Four of these hang under a robot carriage and hold it on two flat rails.

Datum: x outward from the rail's edge, z up from its top, y along it from the block's middle.
- Rail: 11 thick. One 26 mm stud roller runs on its top, one below and one on the edge.
- Top roller's stud: 10 h7 for 11 mm, then M10 × 1 to 23.
- The other two have a 13 mm eccentric collar, 10 long with 0.5 throw, and a washer and nut 7 high together. They are set with the carriage in place.
- Carriage plate: underside at z 27.5, with 9 mm holes at x 13, y −34 and −2, and 6.03 mm holes at y −47 and 11. The first takes a 6 mm dowel that is pressed into the block, the second a 6 mm diamond pin that is glued into it.
- Room: x 0 to 28, z −48 to 27.5, y −60 to 60.
- Load: 3.6 kN on the top roller, 2.3 kN lift on the lower one.
- 240 a year.

All three rollers belong in one piece, so that no joint can shift between them. I mill it from 25 mm S235 plate, which leaves 0.5 to take off each face.

A leg 74 long hangs from the carriage plate past the rail. The top roller's stud goes into a 10 H7 bore with its thread behind, since it sets the carriage's height and needs no adjustment. The lower roller sits in a reamed 13 mm hole.

Below z −4.5 the leg is cut back to 12 thick. That suits the 10 mm collar and leaves 12 for washer and nut, so nothing stands out past the block. A 12 mm arm beside the leg, 1.5 above the rail, carries the edge roller.

Lift is the hard case for the screws. 2.3 kN acts 19 from their line, and the block pries on its far edge, 12 away. Each M8 sees 1.2 + 1.8 = 3.0 kN, which threads 18 deep hold easily.

The part in OpenSCAD (millimetres):

```openscad
// Roller block. x = 0 is the middle of its thickness, 13 out from the rail's edge; z = 0 is the underside of the track's feet, 128.5 below the rail's top.

$fn = 96;

FOOT_T = 12;
BEAM = 100;
BEAM_TOP = FOOT_T + BEAM;
PAD_T = 5.5;
SEAT_Z = BEAM_TOP + PAD_T;
RAIL_T = 11;
DECK_Z = 156;
ROLLER_D = 26;
ROLLER_SHANK = 11;
ROLLER_PLAY = 0.02;
ECCENTRIC_D = 13;
ECCENTRIC_THROW = 0.5;
ECCENTRIC_WALL = 12;
BLOCK_T = 24;
BLOCK_L = 110;
BLOCK_LEG = 74;
BLOCK_FOOT = 90;
BLOCK_STEP = 124;
BLOCK_ROLLER_Y = -18;
BLOCK_FLANK_Y = 40;
BLOCK_SCREW_YS = [-34, -2];
BLOCK_PIN_YS = [-47, 11];
BLOCK_FILLET = 5.5;
FIT = 0.03;
PIN_PRESS = 0.02;
SCREW_PITCH = 1.25;
eps = 0.01;

BLOCK_NOTCH = SEAT_Z + RAIL_T + 1.5;
BLOCK_ARM_TOP = BLOCK_NOTCH + ECCENTRIC_WALL;
LOWER_Z = SEAT_Z - ROLLER_D / 2 - ROLLER_PLAY;
UPPER_Z = SEAT_Z + RAIL_T + ROLLER_D / 2;

// Holes go down from their mouth at z = 0.
module hole(d, depth) {
    translate([0, 0, -depth]) cylinder(d = d, h = depth + eps);
}

module tap(d, depth, pitch) {
    hole(d, depth);
    hole(d - pitch, depth + 3 * pitch);
}

module pin(d, depth) {
    hole(d, depth);
    hole(d - 0.2, depth + 1);
}

// A place on the block's -X face, with z pointing out of it.
module on_side(y, z) {
    translate([-BLOCK_T / 2, y, z]) rotate([0, -90, 0]) children();
}

module block_holes() {
    on_side(BLOCK_ROLLER_Y, UPPER_Z) {
        hole(10, BLOCK_T + eps);
        pin(10.01, ROLLER_SHANK + 0.5);  // 10 H7, for the stud's plain shank
    }
    on_side(BLOCK_ROLLER_Y + ECCENTRIC_THROW, LOWER_Z)
        hole(ECCENTRIC_D + FIT, ECCENTRIC_WALL + eps);
    translate([0, BLOCK_FLANK_Y + ECCENTRIC_THROW, BLOCK_ARM_TOP])
        hole(ECCENTRIC_D + FIT, ECCENTRIC_WALL + eps);
    for (y = BLOCK_SCREW_YS)
        translate([0, y, DECK_Z]) tap(8, 18, SCREW_PITCH);
    translate([0, BLOCK_PIN_YS[0], DECK_Z]) pin(6 - PIN_PRESS, 11);
    translate([0, BLOCK_PIN_YS[1], DECK_Z]) pin(6 + FIT, 11);
}

module block_outline() {
    a = -BLOCK_L / 2;
    b = BLOCK_L / 2;
    leg = BLOCK_LEG - BLOCK_L / 2;
    offset(r = -BLOCK_FILLET) offset(delta = BLOCK_FILLET)
        polygon([
            [a, BLOCK_FOOT], [leg, BLOCK_FOOT],
            [leg, BLOCK_NOTCH], [b, BLOCK_NOTCH],
            [b, BLOCK_ARM_TOP], [leg, BLOCK_ARM_TOP],
            [leg, DECK_Z], [a, DECK_Z]
        ]);
}

module block() {
    difference() {
        translate([-BLOCK_T / 2, 0, 0])
            rotate([90, 0, 90])
                linear_extrude(BLOCK_T) block_outline();
        translate([ECCENTRIC_WALL - BLOCK_T / 2, -BLOCK_L / 2 - eps, BLOCK_FOOT - eps])
            cube([BLOCK_T, BLOCK_L + 2 * eps, BLOCK_STEP - BLOCK_FOOT + eps]);
        block_holes();
    }
}

block();
```
